The front of a 28 g toy rests on one small wheel that must follow every turn, including a spin on the spot. This piece holds the wheel. Datum: the swivel axis at floor level, z up, in mm.

- Wheel: 8.4 across, 2.8 wide, boss 3.2 long, bore 1.6.
- Above: a fixed plastic boss, 4.6 across, its face at z 11, which carries the load of about 0.11 N.
- Two equal headed steel pins, one for the wheel and one for the swivel: 1.5 across, 5.6 long under the head. The last 1.0 is a knurled tip 1.1 across behind a shoulder. The swivel pin comes from above, its head's underside at z 14.1.
- The well round it has a radius of 7.2 at z 5.6, narrowing to 5 at z 8.8.
- Dust and hair; light grease.
- 200,000 a year.

To follow a turn, the wheel must trail its swivel. I set it 2.5 mm back. It then sweeps a radius of 2.5 + 4.2 = 6.7 mm, which leaves 0.5 in the well.

Acetal slides on the fixed boss with little friction, and pins can be pressed into it. It is moulded, parted between the cheeks.

The gap is 3.6 mm, 0.2 more than the wheel's boss on each side, and the cheeks are 1 mm thick, so the fork is 5.6 mm wide. That is exactly the pin's length. One cheek has a 1.55 mm hole for the pin's body and the other a 1.08 mm hole for its tip, so the shoulder stops on the inner face and the fork is not squeezed.

The crown, from z 8.7 to 10.8, has a stepped hole for the second pin. On top a collar 2.7 mm across is all that touches the boss, which keeps the friction close to the axis.

CAD program (CadQuery, mm):

```python
"""Castor fork. About its swivel, which stands on the floor's origin; the wheel trails along y."""

import cadquery as cq

PLAY = 0.1  # how far a cut runs past its face
RUN = 0.05  # in the cheek's hole, round the body of the wheel's pin
END_PLAY = 0.2  # beside what turns
CASTOR_TRAIL = 2.5
FRONT_D = 8.4
FRONT_LENGTH = 3.2
CHEEK, CHEEK_R, CROWN_R, CROWN_Z, CROWN_TOP = 1, 1.7, 1.7, 8.7, 10.8
FORK_GAP = FRONT_LENGTH + 2 * END_PLAY
FORK_WIDTH = FORK_GAP + 2 * CHEEK
SWIVEL_D = 2.7
SWIVEL_Z = 11
RIVET_D = 1.5
RIVET_TIP_D = 1.1
RIVET_Z = 14.1
RIVET_SHOULDER = FORK_WIDTH - CHEEK
RIVET_PRESS = 0.02


def fork_gap():
    return (
        cq.Workplane("XY")
        .box(FORK_GAP, 2 * FRONT_D, CROWN_Z, centered=(True, True, False))
        .edges("|Y and >Z")
        .fillet(CHEEK / 2)
    )


def swivel_hole():
    r, tip = (RIVET_D - RIVET_PRESS) / 2, (RIVET_TIP_D - RIVET_PRESS) / 2
    step, top = RIVET_Z - RIVET_SHOULDER, SWIVEL_Z + PLAY
    return (
        cq.Workplane("XZ")
        .polyline([
            (0, CROWN_Z),
            (tip, CROWN_Z),
            (tip, step),
            (r, step),
            (r, SWIVEL_Z - END_PLAY),
            (r + END_PLAY, SWIVEL_Z),
            (r + END_PLAY, top),
            (0, top),
        ])
        .close()
        .revolve(360, (0, 0, 0), (0, 1, 0))
    )


fork = (
    cq.Workplane("YZ")
    .polyline([
        (-CROWN_R, CROWN_Z),
        (CASTOR_TRAIL - 0.8 * CHEEK_R, FRONT_D / 2 - 0.6 * CHEEK_R),
        (CASTOR_TRAIL + 0.96 * CHEEK_R, FRONT_D / 2 + 0.28 * CHEEK_R),
        (CROWN_R, CROWN_TOP),
        (-CROWN_R, CROWN_TOP),
    ])
    .close()
    .extrude(FORK_WIDTH / 2, both=True)
    .union(
        cq.Workplane("YZ")
        .center(CASTOR_TRAIL, FRONT_D / 2)
        .circle(CHEEK_R)
        .extrude(FORK_WIDTH / 2, both=True)
    )
    .union(
        cq.Workplane("XY")
        .workplane(offset=CROWN_TOP)
        .circle(SWIVEL_D / 2)
        .extrude(SWIVEL_Z - CROWN_TOP)
    )
    .cut(fork_gap())
    .cut(swivel_hole())
    .copyWorkplane(cq.Workplane("ZY", origin=(-FORK_WIDTH / 2, CASTOR_TRAIL, FRONT_D / 2)))
    .pushPoints([(0, 0)])
    .hole(RIVET_TIP_D - RIVET_PRESS)
    .pushPoints([(0, 0)])
    .cskHole(RIVET_D + RUN, RIVET_D + 2 * END_PLAY, 90, depth=CHEEK + PLAY)
)

result = fork
```
